- This part carries the mains electrics above the insulation of a benchtop incubator.
- Datum: the tray's underside, at the back of the front frame, on the centreline.
- Front: the frame is 1.5 mm thick. In front of it is the control panel's lip, from 12 to 29 mm high, which is to be held by the same fixing.
- Rear: the rear panel's inner face is at depth 390.5 mm.
- It is lowered into place between flanges 535 mm apart, before the rear panel is on. An earth stud stands 10.5 mm out of the frame's back, 75 mm above the datum and 245 mm to the left, so the tray comes down 15 mm behind its place and is then pushed forward.
- Wool lies below, up to 1 mm under the datum. Wires rise behind it, between depths 350 and 390 mm.
- It carries a power board of 150 x 90 mm with holes 138 x 78 mm apart, a heat sink of 78 x 90 mm with its triac (about 7 W), both held by two screws 30 mm apart from front to rear, through 6 mm of triac and sink, and two earth connections. Together they are under 1 kg.
- The space is dry.
- 3,000 a year are needed.

With under 1 kg to carry in a dry space, 1 mm galvanised sheet is enough, cut and folded.

It is 532 mm wide, so it drops between the side flanges with 1.5 mm to spare on each side. Front and rear edges are folded up, which stiffens them and gives both fixings.

The front flange is 32 mm high because its three screws sit 22 mm up. There they pass through the frame into the control panel's lip and hold all three together. The rear flange is 22 mm and has two holes for the rear panel's screws. A 3.5 mm screw's pitch is more than 1 mm, so these holes have collars, and so do the two for the triac.

Four 4.2 mm holes take pressed-in standoffs for the board, and two of 4 mm take earth studs. The wires come up through two 20 mm holes with grommets, centred 368.5 mm deep, in the gap behind the wool.

The model, in FreeCAD:

```python
"""Tray. The brief's datum is at (0, 41.5, 535) here; y runs to the rear and z up."""

import FreeCAD as App
import Part
from FreeCAD import Vector

DEPTH = 434
SKIN = 1
PLATE = 1.5
FRONT = 40
REAR = DEPTH - 2 * SKIN
BEHIND = FRONT + PLATE
TRAY = 535
WIDTH = 532
CLEAR, PILOT, COLLAR = 4, 2.7, 1  # holes for tapping screws 3.5, and the collar of a plunged one
POWER_AT = Vector(-120, 300, TRAY + 8)
POWER_HOLES = [(x, y) for x in (-69, 69) for y in (-39, 39)]
SINK_AT, GROMMETS, GROMMET_D = (10, 330), [(-120, 410), (90, 410)], 20
TRIAC_GRIP = 6
Y = Vector(0, 1, 0)
Z = Vector(0, 0, 1)
BOTH = (-1, 1)

EARTHS = [Vector(-230, 385, TRAY + SKIN), Vector(-230, 350, TRAY + SKIN)]  # the cord's own stud, and one for bonding
REAR_SCREWS = [Vector(s * 150, REAR + SKIN, TRAY + 12) for s in BOTH]
TRAY_SCREWS = [Vector(x, BEHIND + SKIN, 557) for x in (-240, 120, 240)]
TRIAC_SCREWS = [Vector(SINK_AT[0], SINK_AT[1] + s * 15, TRAY + SKIN + TRIAC_GRIP) for s in BOTH]
STANDOFFS = [POWER_AT + Vector(x, y, -8) for x, y in POWER_HOLES]


def holes(shape, places, d, axis=Z, reach=8):
    return shape.cut([Part.makeCylinder(d / 2, 2 * reach, p - axis * reach, axis) for p in places])


def plunged(shape, places, depth, axis=Z):
    """Tapping holes in the 1 mm sheet that begins so deep under the heads; each has a collar on the far side"""
    collars = [
        Part.makeCylinder((PILOT + SKIN) / 2, COLLAR, p - axis * (depth + SKIN + COLLAR), axis)
        for p in places
    ]
    return holes(shape.multiFuse(collars).removeSplitter(), places, PILOT, axis)


# The folded sheet: a floor with a wall 32 high in front and one 22 high at the rear
profile = [
    (BEHIND, TRAY),
    (REAR, TRAY),
    (REAR, TRAY + 22),
    (REAR - SKIN, TRAY + 22),
    (REAR - SKIN, TRAY + SKIN),
    (BEHIND + SKIN, TRAY + SKIN),
    (BEHIND + SKIN, TRAY + 32),
    (BEHIND, TRAY + 32),
]
points = [Vector(-WIDTH / 2, y, z) for y, z in profile]
tray = Part.Face(Part.makePolygon(points + points[:1])).extrude(Vector(WIDTH, 0, 0))

# The bends, outside and inside
for z, radius in ((TRAY, 2 * SKIN), (TRAY + SKIN, SKIN)):
    bends = [e for e in tray.Edges if abs(e.CenterOfMass.z - z) < 0.01 and abs(e.Length - WIDTH) < 0.01]
    tray = tray.makeFillet(radius, bends)

tray = holes(tray, TRAY_SCREWS, CLEAR, Y)
tray = plunged(tray, REAR_SCREWS, SKIN, Y)
tray = plunged(tray, TRIAC_SCREWS, TRIAC_GRIP)
tray = holes(tray, STANDOFFS, 4.2)
tray = holes(tray, EARTHS, 4)
tray = holes(tray, [Vector(x, y, TRAY) for x, y in GROMMETS], GROMMET_D)

result = tray.removeSplitter()
Part.show(result)
```
